Two short gear shafts in a crawler's reducer need support at their rear ends, in line with the bearings in a plate 30 mm ahead. That support is the part to design; 300 a year.

Positions are (right, up) from the first shaft's axis, seen from the front. The second shaft is at (14.02, −17.47). Both end in 686 bearings, 13 mm outside and 5 mm wide, whose outer rings slide in from the front. Three steel pillars stand at (−23, −0.96), (25, 4.04) and (37.5, −18.96). Their shoulders, 10 mm in diameter, meet the part's front face. A spigot of 6.96 mm, 2.5 mm long and tapped M4, projects from each.

A circuit board's edge lies 8.5 mm behind the front face. Below, a 16 mm gear hub turns about (0, −35.96) and must run free. The teeth push sideways with up to 90 N. The room is closed and greased. The part has to come off for service and return without upsetting the gear centres.

The bridge is a flat plate that joins three pillars and two bearings, with 7 mm of metal round the pillars' centres. That outline leaves 2.9 mm of wall at the lower bearing, and its slanting lower edge passes the turning hub with about 4 mm to spare.

It is 7 mm thick: 5 mm for each bearing and a 2 mm lip behind it, with a 10.5 mm hole. The circuit board is then 1.5 mm away, too close for raised screw heads, so the M4 screws are countersunk from the back.

Recesses of 7 mm, 3 mm deep, fit over the pillars' spigots. They put the bridge back within 0.04 mm each time, and because they are deeper than the spigots, it rests on the pillars' shoulders.

With 90 N shared by three pillars, aluminium is ample. I mill it from 6061-T6, cutting outline, bearing seats and recesses in one set-up so that their spacing matches the plate's. The back and its countersinks follow.

The model, in CadQuery:

```python
"""Gear bridge. z = 0 faces the gears.

x and y are the crawler's y and z: to the right, seen from the front, and up from the surface it drives on.
The first shaft's axis is at (0, 106.96).
"""

from math import acos, cos, radians, sin
import cadquery as cq

DECK_Z = 126
AXLE_Z = 36
WORM_WHEEL_Z = 52
WORM_MODULE = 1
WORM_PITCH_D = 18
WORM_Z = AXLE_Z + (WORM_PITCH_D + WORM_MODULE * WORM_WHEEL_Z) / 2
FINE, COARSE = 0.5, 0.8  # modules
HELIX = 10
MOTOR_TEETH, FIRST_GEAR = 17, 58
FIRST_PINION, SECOND_GEAR = 15, 41
SECOND_PINION, THIRD_GEAR = 14, 44
BRIDGE_T = 7
BRIDGE_MARGIN = 7
BRIDGE_SINK = 3
BEARING_LIP = 10.5
CENTRES = (FINE * (MOTOR_TEETH + FIRST_GEAR) / 2 / cos(radians(HELIX)),
           COARSE * (FIRST_PINION + SECOND_GEAR) / 2,
           COARSE * (SECOND_PINION + THIRD_GEAR) / 2)
FIRST_AT = (0, DECK_Z - CENTRES[0])  # (y, z)
DROP = FIRST_AT[1] - WORM_Z
SPLAY = acos((CENTRES[1] ** 2 + DROP ** 2 - CENTRES[2] ** 2) / (2 * CENTRES[1] * DROP))
SECOND_AT = (CENTRES[1] * sin(SPLAY), FIRST_AT[1] - CENTRES[1] * cos(SPLAY))
PILLARS = [(-23, 106), (25, 111), (37.5, 88)]  # (y, z)
PILLAR_SPIGOT = 7
BEARINGS = {"708": (8, 12.5, 22, 7), "686": (6, 8.2, 13, 5), "6001": (12, 17.1, 28, 8), "6801": (12, 14.9, 21, 5)}  # ISO 15: bore, inner ring, outside, width
CLEAR = {2.5: 2.9, 3: 3.4, 4: 4.5, 5: 5.5, 6: 6.6, 8: 9}
COUNTERSINK_D = 9  # for ISO 10642 M4

_, _, outside, width = BEARINGS["686"]
part = (
    cq.Workplane("XY")
    .polyline([PILLARS[0], (SECOND_AT[0] - 3, SECOND_AT[1] - 2.5), PILLARS[2], PILLARS[1], (-2, PILLARS[1][1])])
    .close()
    .offset2D(BRIDGE_MARGIN)
    .extrude(-BRIDGE_T)
    .pushPoints([FIRST_AT, SECOND_AT])
    .cboreHole(BEARING_LIP, outside, width)
    .pushPoints(PILLARS)
    .hole(PILLAR_SPIGOT, BRIDGE_SINK)
)

# the YX plane looks down, so its coordinates are swapped
result = (
    part.copyWorkplane(cq.Workplane("YX", origin=(0, 0, -BRIDGE_T)))
    .pushPoints([(v, u) for u, v in PILLARS])
    .cskHole(CLEAR[4], COUNTERSINK_D, 90)
)
```
